- Seals a suction nozzle to the floor, lets air in from the front and wipes the floor dry behind.
- Datum: the nozzle's mouth, z = 0, its centre x = 0, y = 0; the robot drives towards −y.
- Nozzle mouth: 516 × 10.2 mm outside, walls 2 mm, with an outward bead 0.8 proud and 1.5 high at its edge.
- A round hose cup, 39.3 mm across, comes down to the mouth's plane at x = 130, y = 15.
- Floor: 12 mm below the mouth at work. The nozzle floats up and down; three springs press it onto the floor through the squeegee, with about 15 N in all.
- Nothing may rise more than 6 mm above the mouth.
- Suction of up to 15 kPa pulls the nozzle's long walls together; the squeegee must hold them apart.
- The hose has a 32 mm bore.
- Cleaners take it off by hand every day. Water, detergent, grit.
- 2,000 a year.

It has to stretch over a bead, bend on the floor and stand detergent, so it is moulded in EPDM.

A collar 5 mm high grips the nozzle from outside; a groove inside it snaps over the bead, so no tool is needed. It is cut away round the hose cup.

Two lips reach 12 mm down, joined at their ends. They taper from about 2 mm at the web to 1.35 at the tip, so the bend spreads along them instead of gathering at the web. The front lip has 21 notches, 6 wide and 3 high, at 25 mm pitch. Together they open about 380 mm² against the hose's 804, so air enters at roughly twice the hose's speed and carries the water in. The rear lip is whole and wipes.

Twenty stays, 3 mm thick, cross the throat between the notches. They keep the nozzle's walls apart under suction without standing in front of an inlet.

The model, in FreeCAD:

```python
"""Squeegee. Two lips with closed ends seal the nozzle to the floor; air and water rush in through the notches of the front lip.
Stays across the throat, between the notches, hold the nozzle's walls apart against the vacuum."""

import math
import FreeCAD as App
import Part
from FreeCAD import Vector

DECK_Y = -173
NOZZLE_Y = 88
NOZZLE_HALF = 258
NOZZLE_W = 10.2
SQUEEGEE_WEB, LIP_H, NOTCH_SIZE, NOTCH_PITCH, BEAD, STAY_T = 2, 12, (6, 3), 25, (0.8, 1.5), 3
INLET_AT = (130, -70)
PIPE_D = 38


def oblong(u0, u1, v0, v1, z):
    return Part.makePolygon([Vector(u0, v0, z), Vector(u1, v0, z), Vector(u1, v1, z), Vector(u0, v1, z), Vector(u0, v0, z)])


def slab(sides, start, end):
    """The oblong from start to end along Z."""
    u0, u1, v0, v1 = sides
    return Part.makeBox(u1 - u0, v1 - v0, end - start, Vector(u0, v0, start))


def tapered(sides, start, end, draft):
    """The oblong from start to end along Z, narrowing as it goes."""
    u0, u1, v0, v1 = sides
    inset = abs(end - start) * math.tan(math.radians(draft))
    return Part.makeLoft([oblong(u0, u1, v0, v1, start), oblong(u0 + inset, u1 - inset, v0 + inset, v1 - inset, end)], True, True)


def mouth_line(grow):
    """The sides of the nozzle's mouth, so much further out."""
    return (-NOZZLE_HALF - grow, NOZZLE_HALF + grow, -NOZZLE_W / 2 - grow, NOZZLE_W / 2 + grow)


(wide, high), last = NOTCH_SIZE, int(NOZZLE_HALF / NOTCH_PITCH)
corners = [(-wide / 2 - 0.2, -LIP_H - 1), (wide / 2 + 0.2, -LIP_H - 1), (wide / 2, high - LIP_H), (-wide / 2, high - LIP_H)]
notch = Part.Face(Part.makePolygon([Vector(x, -3, z) for x, z in corners + corners[:1]])).extrude(Vector(0, -4, 0))
notch = notch.makeFillet(1, [e for e in notch.Edges if e.BoundBox.YLength > 1 and e.CenterOfMass.z > -LIP_H])

groove = tapered(mouth_line(-0.1), 5.5, 0, 1).fuse(slab(mouth_line(BEAD[0] + 0.05), 0, BEAD[1] + 0.1))
groove = groove.cut(tapered(mouth_line(-1.95), 6, -1, -1)).removeSplitter()

squeegee = tapered(mouth_line(2.2), -SQUEEGEE_WEB, 5, 1).fuse(tapered(mouth_line(0.5), -SQUEEGEE_WEB, -LIP_H, 2))
for tool in (tapered(mouth_line(-1.2), -LIP_H, -SQUEEGEE_WEB, 2), tapered(mouth_line(-3), 5, -3, 1), groove):
    squeegee = squeegee.cut(tool)
stays = [tapered((x - STAY_T / 2, x + STAY_T / 2, -2.9, 2.9), -SQUEEGEE_WEB, 5, 1) for x in ((k + 0.5) * NOTCH_PITCH for k in range(-last, last))]
squeegee = squeegee.multiFuse(stays).removeSplitter()
squeegee = squeegee.cut([notch.translated(Vector(k * NOTCH_PITCH, 0, 0)) for k in range(-last, last + 1)])
cup = Part.makeCylinder((PIPE_D + 1.4) / 2, 6, Vector(INLET_AT[0], INLET_AT[1] - DECK_Y - NOZZLE_Y, 0))
squeegee = squeegee.cut(cup.cut(slab(mouth_line(-1), 0, 6)))  # clears the nozzle's cup

result = squeegee.removeSplitter()
Part.show(result)
```
